On the side of a robot's elbow is a shallow box where cables are clamped and plugged in. This is its lid. Positions are from the box's centre, seen from outside; heights are from the joint face, outward.

- Joint outline: 110 wide x 138 mm high, corners R 22.
- Four M5 threads in the box at (±42.2, ±56.2).
- A gasket, 0.8 mm when pressed.
- A cable clamp inside rises 41 mm above the box's face.
- The cables enter from below, 3 mm left of centre, in a rubber grommet 40 mm wide, 46 mm high from the joint face and 36 mm long between its flanges. The upper face of its lower flange lies 98 mm below the centre.
- The cables are plugged in, clamped and in their grommet before the lid goes on, and they stay so when it comes off.
- Welding spatter falls on it.
- 400 a year.

The order of work shapes this lid: nothing may be threaded through it. The cable entry is therefore a notch open to the joint face, 40 mm wide and 46 mm deep, which slides over the grommet as the lid is fitted.

The grommet has 36 mm between its flanges, far more than the lid's side is thick. A spout grows out of the lower edge for this and makes the wall 34 mm thick there, so it slides in between the flanges with 2 mm to spare. It is 54 mm wide, so it keeps 6 to 7 mm on each side of the notch. It stands 8 mm higher than the lid to cover the notch's floor, and slopes back into it.

A356 in a sand mould forms lid and spout together, and it doesn't burn or melt under spatter. The lid is 48 mm deep with 5 mm walls, which leaves 43 mm inside for the 41 mm clamp. Four open recesses put the screw heads 10 mm above the joint. The joint face and the notch are milled, and the lid is painted.

The model, in FreeCAD:

```python
"""Harness cover.

The box's centre is at x = 149, z = 212, and the joint face at y = -155. Outward is -y, and z is up.
"""

import math
import FreeCAD as App
import Part
from FreeCAD import Vector


def polar(r, angle, centre=(0, 0)):
    return centre[0] + r * math.cos(math.radians(angle)), centre[1] + r * math.sin(math.radians(angle))


def corners(u0, u1, v0, v1, r):
    """A rounded rectangle, as the circles that an outline runs round."""
    return [(u0 + r, v0 + r, r), (u1 - r, v0 + r, r), (u1 - r, v1 - r, r), (u0 + r, v1 - r, r)]


def rim(circles, inset, *places):
    """Spots inside an outline's edge; a place is the number of a circle and an angle on it."""
    return [polar(circles[k][2] - inset, angle, circles[k]) for k, angle in places]


STOCK = 3
DRAFT = 1.5
LEAD = 0.5
CLEAR = 5.5  # M5
CAP = 8.5  # ISO 4762 head
COVER_WALL = 5
COVER_EDGE = 14
SEAT = 10  # from the joint face to the screw heads
HARNESS_BOX, HARNESS_BOX_Y, HARNESS_COVER_Y = corners(94, 204, 143, 281, 22), -155, -203
SPOUT, SPOUT_Z, SPOUT_W, SPOUT_PROUD, SPOUT_SLOPE = (146, -178), 114, 54, 8, (168, 182)
NOTCH_W, NOTCH_L, NOTCH_FLOOR = 40, 36, 2 * SPOUT[1] - HARNESS_BOX_Y  # the trunks' way through the spout is open to the joint face
SCREW_PLACES = [(0, 225), (1, 315), (2, 45), (3, 135)]
SCREWS = rim(HARNESS_BOX, 9, *SCREW_PLACES)


def tangents(circles, inset=0):
    """For a line drawn anticlockwise round circles (u, v, r): where it meets, passes and leaves each."""
    circles = [(u, v, r - inset) for u, v, r in circles]
    ways = [math.degrees(math.atan2(b[1] - a[1], b[0] - a[0]) - math.asin((b[2] - a[2]) / math.dist(a[:2], b[:2]))) - 90
            for a, b in zip(circles, circles[1:] + circles[:1])]
    out = []
    for c, first, last in zip(circles, ways[-1:] + ways, ways):
        sweep = (last - first) % 360
        out.append([polar(c[2], first + sweep * k / 2, c) for k in range(3)])
    return out


def outline(circles, y, inset=0):
    arcs = [[Vector(u, y, v) for u, v in arc] for arc in tangents(circles, inset)]
    edges = []
    for arc, after in zip(arcs, arcs[1:] + arcs[:1]):
        edges.append(Part.Arc(*arc).toShape())
        edges.append(Part.LineSegment(arc[2], after[0]).toShape())
    return Part.Wire(edges)


def prism(circles, start, end, draft=0, edge=0, inset=0):
    """An outline drawn along y; it narrows toward its end, whose edge is rounded."""
    if draft:
        narrowing = abs(end - start) * math.tan(math.radians(draft))
        solid = Part.makeLoft([outline(circles, start, inset), outline(circles, end, inset + narrowing)], True, True)
    else:
        solid = Part.Face(outline(circles, start, inset)).extrude(Vector(0, end - start, 0))
    if edge:
        solid = solid.makeFillet(edge, [e for e in solid.Edges if all(abs(v.Y - end) < 1e-4 for v in e.Vertexes)])
    return solid


def cylinders(d, start, end):
    """A cylinder along y at each screw."""
    return [Part.makeCylinder(d / 2, end - start, Vector(x, start, z), Vector(0, 1, 0)) for x, z in SCREWS]


def scallops():
    """For each screw, the outline of a recess that is open to the cover's side."""
    r = CAP / 2 + 1.5
    return [[(*spot, r), (*outer, r + 2)] for spot, outer in zip(SCREWS, rim(HARNESS_BOX, -9, *SCREW_PLACES))]


def cover_outside():
    body = prism(HARNESS_BOX, HARNESS_BOX_Y + STOCK, HARNESS_COVER_Y, DRAFT, COVER_EDGE)
    return body.cut([prism(circles, HARNESS_COVER_Y - 1, HARNESS_BOX_Y - SEAT - 2, 2, inset=-1) for circles in scallops()])


def cover_room():
    room = prism(HARNESS_BOX, HARNESS_BOX_Y + STOCK, HARNESS_COVER_Y + COVER_WALL, DRAFT, COVER_EDGE - COVER_WALL, COVER_WALL)
    return room.cut([prism(circles, HARNESS_COVER_Y, HARNESS_BOX_Y + STOCK + 1, inset=-COVER_WALL) for circles in scallops()])


def harness_cover_outside():
    crest, (low, high) = HARNESS_COVER_Y - SPOUT_PROUD, SPOUT_SLOPE
    spout = prism(corners(SPOUT[0] - SPOUT_W / 2, SPOUT[0] + SPOUT_W / 2, SPOUT_Z, high + 12, 4), HARNESS_BOX_Y + STOCK, crest, DRAFT, 2)
    points = [(crest, low), (crest + 2 * SPOUT_PROUD, 2 * high - low), (crest - 1, 2 * high - low), (crest - 1, low), (crest, low)]
    slope = Part.Face(Part.makePolygon([Vector(0, y, z) for y, z in points])).extrude(Vector(300, 0, 0))
    return spout.cut(slope).fuse(cover_outside()).removeSplitter()


# joint face
joint_face = Part.makeBox(112, STOCK + 1, 170, Vector(93, HARNESS_BOX_Y, 112))

# screw holes and screw seats
screw_holes = cylinders(CLEAR, HARNESS_BOX_Y - SEAT - 2, HARNESS_BOX_Y + LEAD)
screw_seats = cylinders(CAP + 2, HARNESS_BOX_Y - SEAT - 2 - LEAD, HARNESS_BOX_Y - SEAT)

# notch for the trunks
spout_notch = prism(corners(SPOUT[0] - NOTCH_W / 2, SPOUT[0] + NOTCH_W / 2, SPOUT_Z - 12, SPOUT_Z + NOTCH_L + 13, 9),
                    HARNESS_BOX_Y + LEAD, NOTCH_FLOOR)

part = harness_cover_outside().cut(cover_room())
for tool in [joint_face, *screw_holes, *screw_seats, spout_notch]:
    part = part.cut(tool)

result = part.removeSplitter()
Part.show(result)
```
